- White cover of a toy quadcopter; it also holds the motors down and carries the power button. Datum: ball centre, z up, nose to -y.
- Frame below: deck at z = -22, 73 mm long and up to 44.4 wide; screws come up at (±19.2, ±13).
- Four motors, 10 mm across, at (±42.5, ±42.5), tops at z = -2.1 with a 3.6 mm boss. Each pushes up with 3 N, or 3.5 N at full thrust, and needs cooling air. Propeller hubs start at z = -0.5.
- Each motor cup has an outward barb, 4.6 wide, reaching 7.75 mm from the motor's axis, underside z = -19.8. The cup is 14 mm across up to z = -15.25; above that a spigot, 11.8 mm across, enters the cap up to z = -12.6. On the barb's side a tongue, 9.5 wide and reaching 6.9 mm from the motor's axis, rises as high as the spigot and takes the place of the cap's wall.
- The frame's arms run out to the cups under the cover: channels 4.2 wide, up to z = -16.5. From 50.4 mm off the centre each has a neck 6.6 wide, up to z = -15.25.
- Switch plunger: top at (0, 0, -11.6), 0.25 mm travel, 2.6 N.
- Foam ring round a pressure sensor at (10.2, 0), top z = -15.6, to be pressed 0.9 mm.
- Three 4.8 mm lenses at z = -15.6: nose x = ±10.5, tail x = 0.
- 100,000 a year.

Canopy, arm covers and motor caps are one piece, so closing the cover also clamps all four motors. ABS suits a thin, stiff shell with a visible surface. It is injection moulded with walls of 1.0 to 1.1 mm, and two slides form the lens holes.

Each cap bears on its motor with a 1.1 mm plate, and has four slots for air. A loop hangs outside it and snaps under the barb. The cap is notched behind the loop so that the legs bend over 7.5 mm. They follow the cap's curve, so their 1.0 mm wall is 1.9 mm deep in the direction of bending. Passing the 0.35 mm catch then strains them 1.5 × 1.9 × 0.35 / 7.5² = 1.8%. A snap that is closed once may take about 70% of the yield strain. ABS yields at 2 to 3%, which allows 1.4 to 2.1%, so not every grade will do: the cover needs one that yields at 2.6% or more. In such a grade this suits a cover that is closed once and seldom opened. Four screw bosses near the arms' roots share the motors' push.

The button is a 9.8 mm tongue cut from the roof, on a neck 3.6 mm wide and thinned to 0.9. A 2 mm pin under it stands on the plunger, so no separate button or spring is needed. A round hood presses the foam ring. Pads behind the lens holes give the lenses' flanges a flat seat.

The part in FreeCAD (millimetres):

```python
"""Top shell."""

import math
import FreeCAD as App
import Part
from FreeCAD import Vector

DRAFT = 1
LEAN = math.tan(math.radians(DRAFT))
SHUT_OFF = 3  # the lean of edges along which a mould's halves shut on each other
SHUT_LEAN = math.tan(math.radians(SHUT_OFF))
LEAD_IN = 0.3
PILOT_LEAD = 0.15
ROTOR_SPAN = 85
POD_R = ROTOR_SPAN / math.sqrt(2)
ARM_TURNS = (-45, -135, 135, 45)  # front left, front right, rear right, rear left
SHELL_WALL, SPLIT_Z = 1.1, -22
INSIDE_ROUND = 0.6  # where the shell's walls meet inside
NOSE_Y, TAIL_Y, NOSE_W, WAIST_W, TAIL_W = -37.7, 35.2, 36.8, 44.4, 37.6
CROWN_Y, CROWN_Z, ROOF_R, RIDGE_W, ROOF_SLOPE, CANOPY_ROUND = 4, -7.4, 640, 14.6, 7, 0.5
ARM_W, ARM_TOP_Z, ARM_ROUND, ARM_BLEND, NECK_BLEND, ARM_ROOT_R, NECK_R = 6.6, -12.5, 2.2, 1.2, 0.8, 20, 50.4
POD_D, POD_SPLIT_Z, CAP_D, CAP_TOP_Z, CAP_ROUND, CAP_PLATE = 14, -15, 13.3, -1, 0.7, 1.1
CAP_BORE_D, CAP_MOUTH_D, CAP_HOLE_D = 11.3, 12, 3.8
SLOT_W, SLOT_Z, SLOT_IN_R = 4.2, -9.8, 4.9
LOOP_W, LOOP_T, LOOP_GAP, LOOP_FLARE, LOOP_TOP_Z, LOOP_WINDOW_W, CATCH_Z = 8.4, 1, 0.4, 0.35, -11.2, 5, -19.8
LOOP_ROOT_Z, LOOP_ROOT_ROUND, LOOP_RELIEF_W = -12.3, 0.5, 10.5  # the cap is notched behind its loop, so that the legs bend over 7.5
SHELL_SCREWS = [(x, y) for x in (-19.2, 19.2) for y in (-13, 13)]  # from below, through the deck
SHELL_PILOT_DEPTH = 6.5
BOSS_WEB_W = 2.2
BUTTON_D, BUTTON_SLIT, BUTTON_NECK_W, BUTTON_ROOT_Y = 9.8, 0.8, 3.6, 7.4
EMBLEM_D, EMBLEM_W, EMBLEM_H = 6.6, 0.6, 0.15
PUSHER_D, BUTTON_NECK_T = 2, 0.9
LAMP_X, LAMP_Z, LENS_HOLE_D = 10.5, -15.6, 5
LENS_SEAT = 2
LENS_PAD_W = 7
MOTOR_Z = CAP_TOP_Z - CAP_PLATE
PLAY = 0.1
BOARD_T = 0.8
BOARD_Z = -19.4
BOARD_TOP_Z = BOARD_Z + BOARD_T
BOARD_BOSS_D = 3
BOARD_PILOT_D = 1.1
SWITCH_H = 7
BAROMETER_AT = (10.2, 0)
FOAM_T = 3
FOAM_SQUEEZE = 0.9
HOOD_D, HOOD_WALL = 7.6, 0.9

ORIGIN, X_AXIS, Z_AXIS = Vector(0, 0, 0), Vector(1, 0, 0), Vector(0, 0, 1)


def post(d, z0, z1, draft=DRAFT):
    """A round post or hole from z0 to z1, d across at z0 and narrowing toward z1."""
    high = abs(z1 - z0)
    return Part.makeCone(d / 2, d / 2 - high * math.tan(math.radians(draft)), high, Vector(0, 0, z0), Vector(0, 0, math.copysign(1, z1 - z0)))


def block(x0, x1, y0, y1, z0, z1, draft=DRAFT):
    """A block or pocket from z0 to z1, of these sizes at z0 and narrowing toward z1."""
    x0, x1 = sorted((x0, x1))
    y0, y1 = sorted((y0, y1))

    def outline(inset, z):
        a, b, c, d = x0 + inset, x1 - inset, y0 + inset, y1 - inset
        return Part.makePolygon([Vector(a, c, z), Vector(b, c, z), Vector(b, d, z), Vector(a, d, z), Vector(a, c, z)])

    return Part.makeLoft([outline(0, z0), outline(abs(z1 - z0) * math.tan(math.radians(draft)), z1)], True, True)


def turned(profile):
    """The solid that this outline of radii and heights sweeps about z."""
    points = [Vector(r, 0, z) for r, z in profile]
    return Part.Face(Part.makePolygon(points + points[:1])).revolve(ORIGIN, Z_AXIS, 360)


def mouthed(d, z0, z1, lead):
    """A hole whose mouth at z0 is chamfered."""
    neck = z0 + math.copysign(lead, z1 - z0)
    return turned([(0, z0), (d / 2 + lead, z0), (d / 2, neck), (d / 2, z1), (0, z1)])


def beam(width, low, top, radius, x0, x1):
    """A beam along x that stands on low, leans in by the draft and is rounded on top."""
    half = width / 2 - (top - low) * LEAN
    points = [Vector(x0, y, z) for y, z in ((-width / 2, low), (width / 2, low), (half, top), (-half, top))]
    solid = Part.Face(Part.makePolygon(points + points[:1])).extrude(Vector(x1 - x0, 0, 0))
    ridges = [e for e in solid.Edges if e.CenterOfMass.z > top - PLAY and abs(e.CenterOfMass.y) > PLAY]
    return solid.makeFillet(radius, ridges)


def arms(shape):
    return [shape.rotated(ORIGIN, Z_AXIS, turn) for turn in ARM_TURNS]


def body(inset=0):
    """The walls of the canopy, rising from its seam with the deck."""
    middle = (NOSE_Y + TAIL_Y) / 2
    flank = Part.Circle(Vector(NOSE_W / 2, NOSE_Y, 0), Vector(WAIST_W / 2, middle, 0), Vector(TAIL_W / 2, TAIL_Y, 0))
    radius, centre = flank.Radius - inset, flank.Center
    solid = block(-WAIST_W, WAIST_W, NOSE_Y + inset, TAIL_Y - inset, SPLIT_Z, 0)
    for x, turn in ((centre.x, 180), (-centre.x, 0)):  # the cones' seams lie away from the walls
        cone = Part.makeCone(radius, radius + SPLIT_Z * LEAN, -SPLIT_Z)
        cone.rotate(ORIGIN, Z_AXIS, turn)
        cone.translate(Vector(x, centre.y, SPLIT_Z))
        solid = solid.common(cone)
    return solid


def roof(inset=0):
    """All that lies under the canopy's roof: a flat ridge and two sloping facets, arched from nose to tail."""
    top, slope, swing = CROWN_Z - inset, math.tan(math.radians(ROOF_SLOPE)), 5
    half = [(RIDGE_W / 2, top), (WAIST_W, top - (WAIST_W - RIDGE_W / 2) * slope), (WAIST_W, 2 * SPLIT_Z)]
    hinge = Vector(0, CROWN_Y, CROWN_Z - ROOF_R)
    points = [Vector(x, CROWN_Y, z) for x, z in half + [(-x, z) for x, z in half[::-1]]]
    section = Part.Face(Part.makePolygon(points + points[:1]))
    return section.rotated(hinge, X_AXIS, -swing).revolve(hinge, X_AXIS, 2 * swing)


def canopy(inset=0, radius=CANOPY_ROUND):
    """The canopy's outside, less inset, with its edges rounded to that radius."""
    solid = body(inset).common(roof(inset)).removeSplitter()
    if radius:
        # all but the seam and the two long edges of the ridge
        edges = [e for e in solid.Edges if e.CenterOfMass.z > SPLIT_Z + PLAY and abs(abs(e.CenterOfMass.x) - RIDGE_W / 2) > PLAY]
        solid = solid.makeFillet(radius, edges)
    return solid


def arm(inset, end):
    return beam(ARM_W - 2 * inset, SPLIT_Z, ARM_TOP_Z - inset, ARM_ROUND - inset, ARM_ROOT_R, end)


def cap_slot():
    """One of the four slots that cool a motor; it runs out through the top of the cap."""
    slot = beam(SLOT_W + 0.2, 0, -SLOT_Z, SLOT_W / 2 - 0.2, 0, POD_D).rotated(ORIGIN, X_AXIS, 180)
    return slot.common(block(SLOT_IN_R, 2 * POD_D, -POD_D, POD_D, 0, 2 * SLOT_Z, SHUT_OFF))


def loop_room():
    """All that lies inside a loop, up to the rounded root of its legs."""
    root, mouth = LOOP_ROOT_Z, SPLIT_Z + 2 * LEAD_IN
    inner = lambda z: POD_D / 2 + LOOP_GAP - (z - CATCH_Z) * SHUT_LEAN
    room = turned([(0, SPLIT_Z), (inner(mouth) + LEAD_IN, SPLIT_Z), (inner(mouth), mouth), (inner(root), root), (0, root)])
    room = room.makeFillet(LOOP_ROOT_ROUND, [e for e in room.Edges if e.CenterOfMass.z > root - PLAY and e.Length > POD_D])
    return room.rotated(ORIGIN, Z_AXIS, 180)


def loop_relief():
    """The notch in a cap's wall behind its loop."""
    half = LOOP_RELIEF_W / 2
    return loop_room().common(block(0, POD_D, -half, half, SPLIT_Z, 0, SHUT_OFF))


def latch_loop():
    """The loop that hangs from a cap and latches under the barb of its cup."""
    outer, root = POD_D / 2 + LOOP_GAP + LOOP_T, CAP_MOUTH_D / 2 + 0.4
    loop = turned([(root, LOOP_TOP_Z + 1), (outer - LOOP_FLARE, LOOP_TOP_Z - 1), (outer, SPLIT_Z), (root, SPLIT_Z)]).rotated(ORIGIN, Z_AXIS, 180)
    loop = loop.common(block(0, POD_D, -LOOP_W / 2, LOOP_W / 2, SPLIT_Z, 0))
    return loop.cut(block(0, POD_D, -LOOP_WINDOW_W / 2, LOOP_WINDOW_W / 2, CATCH_Z, 0, -DRAFT))


def motor_cap():
    cap = turned([(0, POD_SPLIT_Z), (POD_D / 2, POD_SPLIT_Z), (CAP_D / 2, CAP_TOP_Z), (0, CAP_TOP_Z)]).rotated(ORIGIN, Z_AXIS, 45)
    cap = cap.makeFillet(CAP_ROUND, [e for e in cap.Edges if e.CenterOfMass.z > CAP_TOP_Z - PLAY])
    return cap.fuse(latch_loop()).removeSplitter().cut(loop_relief()).removeSplitter()


def cap_bore():
    bore = turned([(0, POD_SPLIT_Z), (CAP_MOUTH_D / 2, POD_SPLIT_Z), (CAP_BORE_D / 2, MOTOR_Z), (CAP_HOLE_D / 2, MOTOR_Z), (CAP_HOLE_D / 2, CAP_TOP_Z), (0, CAP_TOP_Z)])
    rim = [e for e in bore.Edges if abs(e.CenterOfMass.z - MOTOR_Z) < PLAY and e.Length > 2 * CAP_BORE_D]
    return bore.makeFillet(INSIDE_ROUND, rim).rotated(ORIGIN, Z_AXIS, 45)


def neck_relief():
    """What an arm gives up for the neck and cup of the frame."""
    return block(NECK_R - 2 * PLAY, POD_R + 1, -ARM_W, ARM_W, SPLIT_Z, POD_SPLIT_Z, SHUT_OFF)


def button_slit():
    """The slit that frees the power button, which hangs on a neck toward the tail."""
    low, high = Vector(0, 0, CROWN_Z - 2 * SHELL_WALL), 3 * SHELL_WALL

    def button(radius, neck):
        stem = Part.makeBox(BUTTON_ROOT_Y, neck, high, low - Vector(0, neck / 2, 0))
        return Part.makeCylinder(radius, high, low).fuse(stem).removeSplitter()

    slit = button(BUTTON_D / 2 + BUTTON_SLIT, BUTTON_NECK_W + 2 * BUTTON_SLIT).cut(button(BUTTON_D / 2, BUTTON_NECK_W))
    return slit.rotated(ORIGIN, Z_AXIS, 90)


def emblem():
    """The power button's sign: a ring, open toward the nose, and a bar."""
    z, high = CROWN_Z - SHELL_WALL / 2, SHELL_WALL / 2 + EMBLEM_H
    low = Vector(0, 0, z)
    sign = Part.makeCylinder(EMBLEM_D / 2, high, low).cut(Part.makeCylinder(EMBLEM_D / 2 - EMBLEM_W, high, low))
    sign = sign.cut(Part.makeBox(EMBLEM_D, 4 * EMBLEM_W, high, Vector(0, -2 * EMBLEM_W, z)))
    bar = Part.makeBox(2 * EMBLEM_D / 3, EMBLEM_W, high, Vector(-EMBLEM_D / 6, -EMBLEM_W / 2, z))
    return sign.fuse(bar).rotated(ORIGIN, Z_AXIS, -90)


def lens_seats():
    """Where each lens's flange bears, and the way its axis points out: two in the nose, one in the tail."""
    nose = [(Vector(side * LAMP_X, NOSE_Y + LENS_SEAT, LAMP_Z), Vector(0, -1, 0)) for side in (1, -1)]
    return [*nose, (Vector(0, TAIL_Y - LENS_SEAT, LAMP_Z), Vector(0, 1, 0))]


def lens_pads():
    """A pad inside the wall behind each lens hole, running up to the roof."""
    low, wall = LAMP_Z - LENS_PAD_W / 2, SHELL_WALL / 2
    pads = []
    for seat, _ in lens_seats():
        x, y = seat.x, seat.y
        out = math.copysign(LENS_SEAT - wall, y)
        pads.append(block(x - LENS_PAD_W / 2, x + LENS_PAD_W / 2, y + math.copysign(LENS_PAD_W / 2 * LEAN, y), y + out, low, CROWN_Z, -DRAFT))
    inside = canopy(wall, 0)
    return [pad.common(inside) for pad in pads]


def shell_posts():
    """Four screw bosses along the walls, and the hood that shuts the foam ring over the barometer"""
    rim = BOARD_TOP_Z + FOAM_T - FOAM_SQUEEZE
    posts = []
    for x, y in SHELL_SCREWS:
        at = Vector(x, y, 0)
        web = block(x, math.copysign(WAIST_W, x), y - BOSS_WEB_W / 2, y + BOSS_WEB_W / 2, SPLIT_Z, CROWN_Z, -DRAFT / 2)
        boss = web.fuse(post(BOARD_BOSS_D, SPLIT_Z, CROWN_Z, -DRAFT / 2).translated(at)).removeSplitter()
        posts.append(boss.cut(mouthed(BOARD_PILOT_D, SPLIT_Z, SPLIT_Z + SHELL_PILOT_DEPTH, PILOT_LEAD).translated(at)))
    hood = post(HOOD_D, rim, CROWN_Z, -DRAFT / 2).cut(post(HOOD_D - 2 * HOOD_WALL, rim, CROWN_Z, DRAFT / 2))
    posts.append(hood.translated(Vector(*BAROMETER_AT, 0)))
    inside = canopy(SHELL_WALL / 2, 0)
    return [solid.common(inside) for solid in posts]


def shell_arm():
    """An arm along +x, blended into its motor's cap."""
    pod = Vector(POD_R, 0, 0)
    limb = arm(0, POD_R).cut(neck_relief())
    limb = limb.fuse(motor_cap().translated(pod)).removeSplitter()
    neck = []
    for e in limb.Edges:
        c = e.CenterOfMass
        if POD_SPLIT_Z + PLAY < c.z < ARM_TOP_Z + PLAY and POD_R - POD_D / 2 < c.x < POD_R - POD_D / 4:
            neck.append(e)
    limb = limb.makeFillet(NECK_BLEND, neck)
    limb = limb.cut(cap_bore().translated(pod))
    slot = cap_slot()
    for turn in (0, 90, 180, 270):
        limb = limb.cut(slot.rotated(ORIGIN, Z_AXIS, turn).translated(pod))
    return limb.removeSplitter()


shell = canopy()
for limb in arms(shell_arm()):
    shell = shell.fuse(limb)
shell = shell.removeSplitter()
aside = lambda point: abs(abs(point.x) - abs(point.y)) / math.sqrt(2)
roots = []
for e in shell.Edges:
    c = e.CenterOfMass
    if SPLIT_Z + PLAY < c.z < ARM_TOP_Z + PLAY and aside(c) < ARM_W / 2 and abs(c.x) < WAIST_W / 2:
        roots.append(e)
shell = shell.makeFillet(ARM_BLEND, roots)
shell = shell.cut(canopy(SHELL_WALL, INSIDE_ROUND))
for hollow in arms(arm(SHELL_WALL, POD_R - POD_D / 2 - PLAY)):
    shell = shell.cut(hollow)

# power button, its moulded sign and the pin that reaches the switch
shell = shell.cut(button_slit())
relief = (BUTTON_NECK_W + BUTTON_SLIT) / 2
shell = shell.cut(block(-relief, relief, BUTTON_D / 2 - 1, BUTTON_ROOT_Y, CROWN_Z - 2 * SHELL_WALL, CROWN_Z - BUTTON_NECK_T, 0))
shell = shell.fuse(emblem())
shell = shell.fuse(post(PUSHER_D, CROWN_Z - SHELL_WALL / 2, BOARD_TOP_Z + SWITCH_H))
for solid in shell_posts():
    shell = shell.fuse(solid)

# lens holes
for pad in lens_pads():
    shell = shell.fuse(pad)
shell = shell.removeSplitter()
for seat, out in lens_seats():
    shell = shell.cut(Part.makeCylinder(LENS_HOLE_D / 2, 2 * LENS_SEAT + 1, seat - out, out))

result = shell.removeSplitter()
Part.show(result)
```
